A toothed plastic rack slides along each side wall of a cargo box to move the door. Design the guide that holds it to the wall. There is one on the left and one on the right, 100 a year in all, and a single design should serve both.

Zero is the wall's face, the rack's underside and the middle of the 470 mm available.

- The rack is 6 mm wide, 12 high and 266 long. It travels 150 mm, between −234.5 and +181.5 on one side, mirrored on the other.
- A pinion of 27 mm tip diameter, with an 18 mm hub further out, meshes from above. Its teeth lie 0.6 to 6.1 mm from the wall. Its axis is 23.5 up and 22.5 from the middle, mirrored on the other side.
- Standoffs of 4.2 mm diameter, tapped M3, project 6 mm from the wall at −215, 0 and +215, at a height of −5.5.
- A small magnet in the rack must work reed switches stuck to the guide's outside.

The rack pushes with up to 56 N. It runs without grease.

The wall forms one side of the guide, so the part is a bar with a channel milled along its face. 6061 aluminium is stiff over this length and lets the magnet's field through to the switches. The acetal rack runs dry on it.

The bar is 470 × 25 × 8 mm. The channel gives the rack 0.15 mm above and below, and 0.3 mm in depth. Only 1.7 mm of metal is left between rack and switches.

A window 76 mm long opens the top for the pinion. It goes through the full thickness, because the pinion's hub dips 0.5 mm below the bar's top edge. At that edge the pinion reaches 33 mm from the middle, and the window reaches 38 mm both ways. The same piece therefore fits left and right.

Three 4.5 mm holes below the channel slip over the standoffs, clear of the rack. The standoffs end 2 mm inside the bar, so M3 button-head screws with 5.7 mm heads clamp it to the wall. The pinion presses the rack down on to the solid lower rail.

CAD program (CadQuery, mm):

```python
"""Track. A channel against the box's side wall, open at the top where the pinion meshes."""

import cadquery as cq

CLEAR = {3: 3.4, 4: 4.5, 5: 5.5, 6: 6.6, 8: 9}  # ISO 273 clearance holes
RACK_W = 6
RACK_H = 12
TRACK_L, TRACK_T, TRACK_BELOW, TRACK_ABOVE, TRACK_PLAY = 470, 8, 10, 15, 0.15
TRACK_WINDOW, TRACK_CORNER, TRACK_SCREWS = 76, 2, [(y, -5.5) for y in (-215, 0, 215)]

channel = (
    cq.Workplane("XY", origin=(0, -TRACK_PLAY, 0))
    .box(2 * TRACK_L, RACK_H + 2 * TRACK_PLAY, RACK_W + 2 * TRACK_PLAY, centered=(True, False, False))
)

window = (
    cq.Workplane("XY", origin=(0, RACK_H - 1, 0))
    .box(TRACK_WINDOW, RACK_H, TRACK_T, centered=(True, False, False))
    .edges("|Z")
    .fillet(TRACK_CORNER)
)

track = (
    cq.Workplane("XY", origin=(0, -TRACK_BELOW, 0))
    .box(TRACK_L, TRACK_BELOW + TRACK_ABOVE, TRACK_T, centered=(True, False, False))
    .cut(channel)
    .cut(window)
    .faces(">Z")
    .workplane(origin=(0, 0, 0))
    .pushPoints(TRACK_SCREWS)
    .hole(CLEAR[4])
)

result = track
```
